This is the wall between winding and brake in a closed servomotor, sealed to IP65. It carries the shaft's rear bearing and the brake.

Heights count rearward from the housing's rear face.
- Housing in front and cap behind: both have a 168 mm bore. Four M6 screws at radius 90 mm, at 67.5°, 157.5°, 202.5° and 292.5°, clamp all three. The cap seats at +8.
- Bearing 6205 (52 × 15 mm): from −9 to +6, with a 2 mm spring ring behind it. It must slide as the shaft grows warm.
- Brake: 134 mm across, seated at +14, with three M5 screws at radius 60 mm, at 60°, 180° and 300°. It holds 110 N m.
- Winding: its end reaches −9, between radii 66 and 77 mm.
- Leads: two rubber bushes 12 mm across and 20 mm long, at ±38°. An M4 earth screw goes at 84°.

A robot has three of these motors, so 1,200 a year.

The shield centres housing, bearing and cap on one axis, so its seats are turned from 6061 bar. The octagonal rim and the holes are milled.

The rim is 8 mm thick and 186 mm across its flats, and the tie screws pass through its corners. A spigot 6 mm long and 167.9 mm across enters the housing, and a second one enters the cap. Each has an O-ring groove, so both joints are tight. The front spigot ends 3 mm short of the winding.

The bearing's bore is 52.03 mm, loose enough to slide. It is 20 mm deep and runs out into a hub 68 mm across. Its floor at +8 backs the spring ring, and a 44 mm hole lets the shaft through.

The lead holes lie at radius 74.5 mm: 1.5 mm outside the brake and 2 mm inside the groove's root. The brake's 110 N m puts about 610 N sideways on each M5 screw. Drawn to some 7 kN in threads 11 mm deep, each holds about 1 kN by friction.

The model, in build123d:

```python
"""Main motor shield. z counts rearward from the motor's flange face, so the housing's rear face lies at z = 165."""

import math
from typing import NamedTuple
from build123d import *

class Holes(NamedTuple):
    """Like holes in a face whose normal points out of the metal."""
    face: Plane
    points: list
    d: float
    depth: float
    pitch: float = 0          # of the thread, if they are tapped
    sink: tuple = (0, 0)      # counterbore: diameter, depth
    through: bool = False
    reamed: bool = False
    cone: float = 0           # diameter of a 90 degree countersink


class Seat(NamedTuple):
    """A round machined face: its diameter, the cored opening in it, and the height of its pilot bore, if it has one."""
    face: Plane
    d: float
    opening: float = 0
    wall: float = 0


class Socket(NamedTuple):
    """An angled receptacle. Its square flange is screwed on first; a union nut then draws the head onto the flange's collar."""
    d: int
    flange: float
    spacing: float            # of the flange's four screws
    screw: int
    collar: float
    head_d: float
    rise: float               # from the flange's seat to the plug's axis
    reach: float              # from the head's axis to its mouth
    way: float                # the leads' hole under it


class Frame(NamedTuple):
    """A servomotor's frame size."""
    width: float
    spigot_d: float
    bolt_r: float
    bolt: int
    stator_d: float
    rotor_d: float
    stack: tuple              # where the laminations begin and end
    tie_r: float
    brake_d: float
    sockets: tuple            # for power and for signals: the receptacle, and its y
    longer: float = 0         # added to the stack; shield, brake and cap move back by it


def level(z, x=0, y=0, way=1):
    """A level face that looks up (1) or down (-1)."""
    return Plane((x, y, z), x_dir=(1, 0, 0), z_dir=(0, 0, way))


def polar(r, angle):
    return r * math.cos(math.radians(angle)), r * math.sin(math.radians(angle))


def circle_of(count, r, start=0):
    return [polar(r, start + 360 * k / count) for k in range(count)]


def tapped(face, points, d, depth, pitch=0, through=False):
    return Holes(face, points, d, depth, pitch or PITCH[d], through=through)


def clear(face, points, thread, depth, sunk=0):
    return Holes(face, points, CLEARANCE[thread], depth, 0, (COUNTERBORE[thread], sunk) if sunk else (0, 0), True)


PITCH = {3: 0.5, 4: 0.7, 5: 0.8, 6: 1, 8: 1.25, 10: 1.5, 12: 1.75, 16: 2, 20: 2.5, 24: 3}
CLEARANCE = {3: 3.4, 4: 4.5, 5: 5.5, 6: 6.6, 8: 9, 10: 11, 12: 13.5, 16: 17.5, 20: 22, 24: 26}
COUNTERBORE = {5: 10, 6: 11, 8: 15, 10: 18, 12: 20, 16: 26, 20: 33, 24: 48}
STOCK = 3                          # left on cast faces for the mill
PLAY = 0.05                        # off the radius of a spigot that slides into its pilot
LEAD = 1                           # lead-in chamfer
RUN_OUT = 3                        # pitches drilled beyond a blind thread
CORD_GROOVE = (2.65, 1.5)
BEARING_SPRING = (42, 51, 2)       # bore, diameter, fitted height
M23, M40 = Socket(23, 28, 22.6, 3, 20, 26, 24, 34, 16), Socket(40, 40, 32, 4, 32, 37, 30, 46, 26)
LARGE = Frame(190, 180, 107.5, 12, 168, 125, (32, 142), 90, 134, ((M40, 18), (M23, -24)))     # IEC 60072 flange FF215
HOUSING_END = 165
SHIELD_END = 173
MOTOR_LENGTH = 255
SHIELD_SPIGOT = 6
SHIELD_HUB_D = 68
REAR_BEARING, REAR_BEARING_Z = (25, 52, 15), 156          # 6205
SHIELD_HUB_Z, SHIELD_FLOOR = 153, REAR_BEARING_Z + REAR_BEARING[2] + BEARING_SPRING[2]     # the rear bearing slides against a spring
SHIELD_SEAT = Seat(level(SHIELD_FLOOR, way=-1), REAR_BEARING[1] + 0.03, REAR_BEARING[1] - 8, SHIELD_FLOOR - SHIELD_HUB_Z)
LEAD_BUSH = (9.6, 12, 20)
LEAD_ANGLE = 38
EARTH_ANGLE = 84


def turned(profile, on=Plane.XY, mode=Mode.ADD, arc=360, start=0, blend=None):
    """Revolves a profile of (radius, height) about the normal of a face. blend: {corner's number: radius}."""
    across = on.x_dir.rotate(Axis((0, 0, 0), on.z_dir), start)
    with BuildSketch(Plane(on.origin, x_dir=across, z_dir=across.cross(on.z_dir))) as half:
        with BuildLine():
            Polyline(*profile, close=True)
        make_face()
        for k, radius in (blend or {}).items():
            fillet(half.vertices().sort_by_distance((*profile[k], 0))[0], radius)
    revolve(half.sketch.faces(), Axis(on.origin, on.z_dir), arc, mode=mode)


def ring(bore, d, z0, z1, on=Plane.XY, mode=Mode.ADD):
    turned([(bore / 2, z0), (d / 2, z0), (d / 2, z1), (bore / 2, z1)], on, mode)


def drill(*groups):
    for h in groups:
        steps = [(h.d, h.depth), h.sink]
        if h.pitch and not h.through:
            steps.append((tap_drill(h), h.depth + RUN_OUT * h.pitch))
        for d, depth in steps:
            if d:
                with BuildSketch(h.face.offset(LEAD)) as pattern:
                    with Locations(*h.points):
                        Circle(d / 2)
                extrude(pattern.sketch, -depth - LEAD, mode=Mode.SUBTRACT, clean=False)
        for p in h.points if h.cone else ():
            countersink(Plane(h.face * Pos(*p)), h.cone)


def countersink(face, d):
    turned([(0, -d / 2), (d / 2 + LEAD, LEAD), (0, LEAD)], face, Mode.SUBTRACT)


def tap_drill(h):
    return round(h.d - h.pitch + 0.001, 1)


def machine(*seats):
    """Faces each seat, and bores its pilot with a lead-in."""
    for s in seats:
        r, top = s.d / 2, s.wall + 4 * STOCK
        mouth = [(r, s.wall - LEAD), (r + LEAD, s.wall), (r + LEAD, s.wall + LEAD), (0, s.wall + LEAD)] if s.wall else [(r, top), (0, top)]
        turned([(0, 0), (r, 0), *mouth], s.face, Mode.SUBTRACT)


def octagon(width, z):
    with BuildSketch(level(z)) as outline:
        RegularPolygon(width / 2, 8, major_radius=False, rotation=22.5)
        fillet(outline.vertices(), 10)
    return outline.sketch


def cord_groove(bore, z):
    """The groove of an O-ring on a spigot that goes into a bore: root diameter, from, to."""
    return bore - 2 * CORD_GROOVE[1], z - CORD_GROOVE[0] / 2, z + CORD_GROOVE[0] / 2


def tie_points(f):
    return [polar(f.tie_r, a) for a in (67.5, 157.5, 202.5, 292.5)]


def brake_points(f):
    return circle_of(3, f.brake_d / 2 - 7, 60)


def beside_brake(f, angle):
    return polar((f.brake_d + f.stator_d) / 4 - 1, angle)


def shield_holes(f):
    top = level(SHIELD_END + SHIELD_SPIGOT)
    return [clear(level(SHIELD_END), tie_points(f), 6, SHIELD_END - HOUSING_END), tapped(top, brake_points(f), 5, 11),
            Holes(top, [beside_brake(f, way * LEAD_ANGLE) for way in (1, -1)], *LEAD_BUSH[1:], through=True), tapped(top, [beside_brake(f, EARTH_ANGLE)], 4, 10)]


def shield_grooves(f):
    return [cord_groove(f.stator_d, z) for z in (HOUSING_END - SHIELD_SPIGOT / 2, SHIELD_END + SHIELD_SPIGOT / 2)]


f = LARGE

with BuildPart() as shield:
    extrude(octagon(f.width - 4, HOUSING_END), SHIELD_END - HOUSING_END)
    ring(0, f.stator_d - 2 * PLAY, HOUSING_END - SHIELD_SPIGOT, SHIELD_END + SHIELD_SPIGOT)
    ring(0, SHIELD_HUB_D, SHIELD_HUB_Z, HOUSING_END)
    ring(0, REAR_BEARING[1] - 8, SHIELD_HUB_Z, MOTOR_LENGTH, mode=Mode.SUBTRACT)
    for root, z0, z1 in shield_grooves(f):
        ring(root, f.stator_d, z0, z1, mode=Mode.SUBTRACT)
    machine(SHIELD_SEAT)
    drill(*shield_holes(f))

result = shield.part
```
